This closes a softener's control valve and carries its drive. Datum: the body's top face on the rotor's axis; x right, y rear, z up.

- Body: 122 mm bore; O-ring 114 × 4.8 at z −3.6; eight bosses, 4.1 mm pilots 36 deep, on a 143 mm circle from 22.5°, for 4.8 × 45 tapping screws.
- Water beneath: 8.6 bar for years, 40 °C.
- Rotor stem: 23.6 mm at an O-ring at z −1.5, 17 mm at another at z 25.5, both 2.65 cord. Drain water leaves its side at z 9.
- Spring, 35.6 mm across: 400 N upward at z −5. Inside it, a 27.7 mm sleeve round the stem rises to z −2.9 and backs the lower O-ring.
- Drain fitting from the rear, z 9, mouth at y 110: 15.6 mm tube, 33 deep; O-ring 15 × 2.65 at 25 deep, 4 mm clip at 18.
- Drive plate: z 52, 4.2 × 13 tapping screws at radius 52.6, at 45°, 135°, 270°.
- Switch: z 32, 2.2 × 13 tapping screws at (−60.9, 2.1) and (−60.9, 11.6).
- Cam, 95 mm across, above z 33.3; its 23 mm hub, above z 32.3.
- 60,000 a year.

Pressure pushes up with 0.86 MPa × 11,650 mm² = 10 kN. A flat 4 mm plate would see about 150 MPa. A 4 mm dome of 120 mm radius sees 0.86 × 120 / 8 = 13 MPa in its skin.

Sixteen radial ribs run from hub to rim, and a ring rib crosses them. They stop at z 31.4, under the cam. Eight lugs, 22 mm high on 10 mm webs, take 1.25 kN each; pins core out their roots to avoid voids. The material is PP with 30% glass. Peak stress is estimated at 25 MPa against a long-term 27 MPa, so first samples need a pressure test.

A 10 mm spigot squeezes the large O-ring by 15% and has a lead-in. The stem's two O-ring seats leave 2.15 mm for 2.65 mm cord. Between them the drain passage runs out to the rear port, whose bore is wider at the clip's slots so that they can't cut the O-ring. Posts for plate and switch rise from the dome. The mould's parting steps up to the port's axis, and a side core forms its bore.

The model, in CadQuery:

```python
"""Valve cover. A dome under deep ribs, which run from the hub to a tall rim and its lugs. Its spigot and both of the stem's seats have a lead-in. The body's top face, the brief's z 0, is at z 114 (TOP_Z) here."""

import math
import cadquery as cq

DRAFT = 0.6
PITCH, OUTLET_ANGLE = 45, 157.5
VALVE_WALL = 4
BOWL_R = 60.9
TOP_Z = 114
BOLT_R, BOSS_D, LUG_H, SPIGOT_R, COVER_DOME_R = 71.5, 11, 22, 53.3, 120
TUBE_NOSE = 33
CLIP_Z = 18
CLIP_T = 4
STEM_D = 23.6
STEM_TOP_D = 17
THRUST_Z = 98.5
THRUST_T = 2
WAVE_H = 8.5
SPRING_Z = THRUST_Z + THRUST_T + WAVE_H
LOWER_SEAL_Z, UPPER_SEAL_Z, STEM_CORD, STEM_SQUEEZE = 112.5, 139.5, 2.65, 0.5
DRAIN_Y, DRAIN_Z, DRAIN_BORE, DRAIN_D, DRAIN_TUBE = 110, 123, 20.2, 26, 15.6
HUB_Z = 146
PLATE_Z = 166
CAM_R = 47.5
POST_R, POST_ANGLES = 52.6, (45, 135, 270)
SWITCH_HINGE, SWITCH_REACH, SWITCH_LIFT, SWITCH_RISE, SWITCH_PITCH = (-8.6, 7.6), 16, 15, 2.9, 9.5
SWITCH_AT = 7.5
SWITCH_GAP = 13.4  # from its screws to the cam; the subminiature roller switch trips at 14.5 +/- 0.8


def tan(angle):
    return math.tan(math.radians(angle))


def polar(radius, angle):
    return radius * math.cos(math.radians(angle)), radius * math.sin(math.radians(angle))


def turned(*outline):
    """A solid of revolution about z, from (radius, height) points."""
    return cq.Workplane("XZ").polyline(outline).close().revolve(360, (0, 0, 0), (0, 1, 0))


def pins(d, z0, z1, points, draft=DRAFT):
    """Posts or cored holes, d across at z0, that taper toward z1."""
    pin = turned((0, z0), (d / 2, z0), (d / 2 - abs(z1 - z0) * tan(draft), z1), (0, z1)).solids().val()
    return cq.Workplane("XY").pushPoints(points).eachpoint(lambda loc: pin.moved(loc))


def trough(r, height, z0, z1):
    """The outside of a passage along z that lies under a floor, height toward -y."""
    return (
        cq.Workplane("XY", origin=(0, 0, z0))
        .moveTo(r, 0)
        .threePointArc((0, r), (-r, 0))
        .lineTo(-r - height * tan(1), -height)
        .lineTo(r + height * tan(1), -height)
        .close()
        .extrude(z1 - z0)
    )


def along_y(body, y=0):
    """Lay a body that was made along z on the drain's axis, with its origin at y."""
    return body.rotate((0, 0, 0), (1, 0, 0), -90).translate((0, y, DRAIN_Z))


BOLTS = [polar(BOLT_R, PITCH * (k + 0.5)) for k in range(8)]
POSTS = [polar(POST_R, angle) for angle in POST_ANGLES]
LEVER = math.radians(SWITCH_LIFT - SWITCH_AT)
ROLLER_X = SWITCH_HINGE[0] + SWITCH_REACH * math.cos(LEVER) - SWITCH_RISE * math.sin(LEVER)
SWITCH_SCREWS = [(-CAM_R - SWITCH_GAP, ROLLER_X - side * SWITCH_PITCH / 2) for side in (1, -1)]


def spokes(start, r0, r1, width, z0, z1):
    """Eight drafted ribs between two radii, the first of them start pitches past OUTLET_ANGLE."""
    return (
        cq.Workplane("XY", origin=(0, 0, z0))
        .polarArray((r0 + r1) / 2, OUTLET_ANGLE + PITCH * start, 360, 8)
        .rect(r1 - r0, width)
        .extrude(z1 - z0, taper=DRAFT)
    )


def clip_slot():
    """A slot for the drain's clip, with its full size at the top."""
    outline = cq.Sketch().rect(10, CLIP_T + 0.6).vertices().fillet(0.8)
    top = cq.Plane(origin=(0, DRAIN_Y - CLIP_Z, DRAIN_Z + 20), xDir=(1, 0, 0), normal=(0, 0, -1))
    return cq.Workplane(top).placeSketch(outline).extrude(40, taper=0.5)


def drain_bore():
    """Wider at its mouth, so that the O-ring passes the clip's slots unharmed."""
    r = DRAIN_BORE / 2
    bore = turned((0, 1), (r + 0.65, 1), (r + 0.45, -CLIP_Z - 2.6), (r - 0.1, -CLIP_Z - 4.2), (r - 0.2, -TUBE_NOSE - 0.3),
                  (5.45, -TUBE_NOSE - 0.3), (4.8, 8 - DRAIN_Y), (0, 8 - DRAIN_Y))
    return along_y(bore, DRAIN_Y)


def cover_dome(grow, r0, r1):
    """The room under the cover's dome, between two radii."""
    centre_z = TOP_Z - math.sqrt(COVER_DOME_R**2 - SPIGOT_R**2)
    ring = turned((r0, TOP_Z), (r1, TOP_Z), (r1, HUB_Z), (r0 + 0.3, HUB_Z))
    return cq.Workplane("XY", origin=(0, 0, centre_z)).sphere(COVER_DOME_R + grow).intersect(ring)


plate, ribs = TOP_Z + VALVE_WALL, HUB_Z - 0.6
lower, upper = (d / 2 + STEM_CORD - STEM_SQUEEZE for d in (STEM_D, STEM_TOP_D))

cover = turned(
    (0, SPRING_Z), (17.5, SPRING_Z), (17.55, TOP_Z), (SPIGOT_R, TOP_Z), (SPIGOT_R + 0.1, TOP_Z - 10), (55.7, TOP_Z - 10), (56.9, TOP_Z - 6.5), (57, TOP_Z), (BOWL_R + 4.7, TOP_Z),
    (BOWL_R + 4.4, ribs), (BOWL_R + 1.7, ribs), (BOWL_R + 1.4, plate), (16.8, plate), (16.2, DRAIN_Z + 9), (15.4, DRAIN_Z + 12), (15.2, HUB_Z), (0, HUB_Z),
)
cover = (
    cover.union(cover_dome(VALVE_WALL, 12, BOWL_R))
    .union(pins(BOSS_D, TOP_Z, TOP_Z + LUG_H, BOLTS))
    .union(spokes(0, 12, BOWL_R + 3, 4, plate, ribs))
    .union(spokes(0.5, 12, BOWL_R + 3, 3, plate, ribs))
    .union(spokes(0, BOWL_R + 3, BOLT_R - 1.5, BOSS_D - 1, TOP_Z, TOP_Z + LUG_H))
    .union(turned((30.3, plate), (33.7, plate), (33.4, ribs), (30.6, ribs)))
    .union(pins(8.8, plate, PLATE_Z, POSTS))
    .union(pins(5.6, plate, HUB_Z, SWITCH_SCREWS))
)

drain = turned((0, 0), (DRAIN_D / 2, 0), (DRAIN_D / 2, -TUBE_NOSE - 3), (7.7, -TUBE_NOSE - 6), (7.7, -50), (0, -50))
passage = trough(7.8, DRAIN_Z - plate + 1, 10, 63).rotate((0, 0, 0), (0, 0, 1), 180)
cover = cover.union(along_y(drain, DRAIN_Y)).union(along_y(passage))

cover = cover.cut(cover_dome(0, 17.55, SPIGOT_R + 1).cut(along_y(trough(7.6, 9, 10, 60))))
cover = cover.cut(turned(
    (0, SPRING_Z), (lower + 0.6, SPRING_Z), (lower, SPRING_Z + 1.7), (lower, LOWER_SEAL_Z + 2.3), (STEM_D / 2 + 0.35, LOWER_SEAL_Z + 2.3), (STEM_D / 2 + 0.2, DRAIN_Z + 6), (upper + 0.06, DRAIN_Z + 12),
    (upper, UPPER_SEAL_Z + 2.3), (STEM_TOP_D / 2 + 0.2, UPPER_SEAL_Z + 2.3), (STEM_TOP_D / 2 + 0.2, HUB_Z), (0, HUB_Z),
))
cover = (
    cover.cut(pins(5.5, TOP_Z + LUG_H, TOP_Z, BOLTS, 0.5))
    .cut(pins(3.6, PLATE_Z, PLATE_Z - 26, POSTS, 0.5))
    .cut(pins(2.6, TOP_Z, TOP_Z + LUG_H - 6, [polar(BOWL_R + 4, PITCH * (k + 0.5)) for k in range(8)]))  # core out the lugs' roots
    .cut(pins(4.2, TOP_Z - 10, TOP_Z + 3, POSTS))
    .cut(pins(3.8, TOP_Z - 10, PLATE_Z - 30, POSTS))
    .cut(pins(1.9, HUB_Z, HUB_Z - 16, SWITCH_SCREWS, 0.5))
    .cut(drain_bore())
)
for side in (1, -1):
    cover = cover.cut(clip_slot().translate((side * (DRAIN_TUBE / 2 + 3.8), 0, 0)))

result = cover
```
